Please design the door skin for an outdoor wall box, IP65, 4,000 a year. Datum: the middle of the case's front face, depths counted forwards.

- The case is 230 x 250. Its sealing lip stands at depth 15.
- A foam bead, 6.7 high when free, is glued inside the door and should be squeezed by a good third. It pushes back with 91 N in all.
- Two hinge leaves, 1.9 thick, are welded inside the left edge and reach from depth 1.6 to 18.4. Their pins stand 5 in from that edge.
- A lock with an M18 thread and two flats 16.5 apart sits at x = 65, mid-height. It must not turn.
- A breaker handle reaches depth 15.

When open, the door rests on its hinges and should take a 35 N shove at the free edge. The whole box may weigh 4 kg. The shop has no drawing tools.

Foam height sets the depth. With the outer face at 20.44 mm and 1.2 mm sheet, the inner face lies 4.24 mm from the lip, which squeezes the bead by 37% and clears the breaker handle.

The door is a laser-cut DC01 pan, 230.88 x 250.88 and 18.44 mm deep, ending 2 mm short of the case. It stands 0.44 mm past the case on each side, so that the leaves fit inside its 1.2 mm sheet with their pins still 5 mm in from the case's edge. Three edges return inward by 7.5 mm for stiffness. The hinge edge stays plain, because the leaves are welded there. The lock side is folded last, and its bend is slit under the returns and welded with the corners.

The lock hole is 18.3 mm with flats 16.8 mm apart, which stop the housing turning.

The 35 N shove sets the sheet's thickness. It reaches the hinge side through thin sheet, which at 0.76 mm would by estimate yield at about 22 N. That is 13 N short, and such a door would have to be held in wind when open. By the same estimate 1.2 mm sheet takes 22 x (1.2 / 0.76)² = 55 N. It adds 0.27 kg and brings the box from 3.2 kg to 3.5 kg, which stays within 4 kg.

Two neighbours must suit the thicker sheet. The lock's designer is asked to crank the cam 0.44 mm deeper, and the hinge leaves' designer to cut back by 0.44 mm the wings that reach under the top and bottom returns, so that they clear the bends.

CAD program (CadQuery, mm):

```python
"""Door. A pan, drawn shut, with returned edges on all sides but the hinges'. Y runs into the case, so depths are negative."""

import cadquery as cq

WIDTH = 230.88  # 0.44 past the case on each side, so that the hinge leaves fit inside
HEIGHT = 250.88
SHEET, BEND_R = 1.2, 0.8  # 0.76 sheet would yield under a 35 N shove on the open door
CORNER = SHEET + BEND_R
PANEL_PLAY = 0.3
DOOR_Y, DOOR_GAP, DOOR_RETURN, SEAM = -20.44, 2, 7.5, 0.2
LOCK_X = 65
LOCK_THREAD = 18
LOCK_FLATS = 16.5
LOCK_HEAD = 26

x, z = (WIDTH - SHEET) / 2, (HEIGHT - SHEET) / 2
depth = -DOOR_Y - DOOR_GAP
inner_width, inner_height = WIDTH - 2 * CORNER, HEIGHT - 2 * CORNER
middle = cq.Workplane("XY", origin=(0, DOOR_Y + depth / 2, 0))

# panel with its two sides, the hinge side without a return
sides = (
    middle.box(WIDTH, depth, inner_height)
    .edges("|Z and (<Y or >X)")
    .fillet(CORNER)
    .cut(
        middle.box(WIDTH - 2 * SHEET, depth - 2 * SHEET, inner_height)
        .edges("|Z and (<Y or >X)")
        .fillet(BEND_R)
    )
    .cut(
        middle.center(SHEET - WIDTH / 2, 0).box(
            WIDTH - SHEET - DOOR_RETURN, depth / 2, inner_height, centered=(False, False, True)
        )
    )
)

# panel with its top and bottom, both returned
ends = (
    middle.box(inner_width, depth, HEIGHT)
    .edges("|X")
    .fillet(CORNER)
    .cut(
        middle.box(inner_width, depth - 2 * SHEET, HEIGHT - 2 * SHEET)
        .edges("|X")
        .fillet(BEND_R)
    )
    .cut(
        middle.box(
            inner_width, depth / 2, HEIGHT - 2 * DOOR_RETURN, centered=(True, False, True)
        )
    )
)

# corner seams as folded, before welding
walls = (
    cq.Workplane("XZ", origin=(0, -DOOR_GAP - CORNER, 0))
    .pushPoints([(-x, 0), (x, 0)])
    .rect(SHEET, HEIGHT)
    .pushPoints([(0, -z), (0, z)])
    .rect(WIDTH - 2 * (SHEET + SEAM), SHEET)
    .extrude(depth - 2 * CORNER)
)
door = sides.union(ends).union(walls)

back = cq.Workplane("XZ", origin=(0, -DOOR_GAP, 0))
mitres = (
    back.transformed(offset=(WIDTH / 2, HEIGHT / 2, 0), rotate=(0, 0, 45))
    .rect(4 * DOOR_RETURN, 1.5 * SEAM)
    .extrude(SHEET)
    .intersect(back.rect(inner_width, inner_height).extrude(SHEET))
)
door = door.cut(mitres).cut(mitres.mirror("XY"))

slit = DOOR_RETURN + SEAM - CORNER  # the last bend is slit under the returns and welded
flap = CORNER - SHEET - SEAM
for end in (1, -1):
    slit_z = end * (HEIGHT / 2 - CORNER - slit / 2)
    bend = cq.Workplane("XY", origin=(WIDTH / 2 - CORNER, DOOR_Y, slit_z))
    door = (
        door.cut(bend.box(CORNER, CORNER, slit, centered=(False, False, True)))
        .union(bend.box(flap, SHEET, slit, centered=(False, False, True)))
        .union(
            bend.center(BEND_R, SHEET + SEAM).box(
                SHEET, flap, slit, centered=(False, False, True)
            )
        )
    )

lock = (
    cq.Workplane("XZ", origin=(LOCK_X, DOOR_Y, 0))
    .circle((LOCK_THREAD + PANEL_PLAY) / 2)
    .extrude(-SHEET)
    .intersect(
        cq.Workplane("XY", origin=(LOCK_X, DOOR_Y, 0)).box(
            LOCK_FLATS + PANEL_PLAY, 4 * SHEET, LOCK_HEAD
        )
    )
)

result = door.cut(lock)
```
